A fuse parts a 240 V battery string in the middle, and technicians disconnect it before service. Design the piece that carries it across the battery case.

The piece lies on two steel side rails. Take their top as z = 0, the case's centre as x = 0 and the fuse's line as y = 0. The rails have M4 threads at x ±208, and the case walls stand at x ±217.8.

The fuse has bolted tags for M5, at x ±31.75. Its live bolts come from below, with heads 9.5 across and 3.7 high. Nuts and fuse need 20.5 above the piece. The fuse weighs 42 g.

Battery tops lie at z −5.6, and the lid's lining at z 28.8. The nearest earthed steel bar begins 20.5 from the fuse's line. The air is dry and reaches 40 °C. We build 4,000 cases a year, with one piece in each.

The fuse's bolts are live and the rails are earthed, so the carrier itself is the insulator: a strip of G10 glass-epoxy, 430 × 25 × 4. It is sawn from stock and drilled in a jig, and needs no mould.

Height decides the thickness. With 4 mm, the nuts and fuse end at z 24.5, which leaves 4.3 under the lid's lining. Below, the bolt heads stay 1.9 above the batteries. The fuse's 0.4 N and the strip's own 0.8 N make it sag by about (0.4 + 5/8 × 0.8) × 416³ / (48 × 18,000 × 133) = 0.6 mm, so most of that gap remains.

At 25 wide the strip has 9.75 of material on each side of a bolt hole and stays 8 from the nearest steel bar. The live bolt heads are more than 15 from it.

The fuse's holes are 5.5 for M5. The end holes are 5 for M4, because the two rails' threads can lie a little nearer or farther apart.

The part in build123d (millimetres):

```python
"""Fuse carrier."""

from collections import namedtuple
from build123d import *

CLEAR = {2: 2.4, 2.5: 2.9, 3: 3.4, 4: 4.5, 5: 5.5}  # clearance holes
LOOSE = {3: 3.8, 4: 5}  # clearance holes that meet their screws across a bend
Fuse = namedtuple("Fuse", "span body d")
BATTERY_FUSE = Fuse(63.5, 48.5, 18)
HOLD_L = 430
HOLD_SCREWS = 416
CARRIER_W = 25
CARRIER_T = 4
UP = (Align.CENTER, Align.CENTER, Align.MIN)


def across(pitch, at=(0, 0)):
    return [(at[0] - pitch / 2, at[1]), (at[0] + pitch / 2, at[1])]


def holes(spots, d, depth=None, face=Plane.XY):
    with Locations(face), Locations(*spots):
        Hole(d / 2, depth)


with BuildPart() as bar:
    Box(HOLD_L, CARRIER_W, CARRIER_T, align=UP)
    holes(across(HOLD_SCREWS), LOOSE[4])
    holes(across(BATTERY_FUSE.span), CLEAR[5])

result = bar.part
```
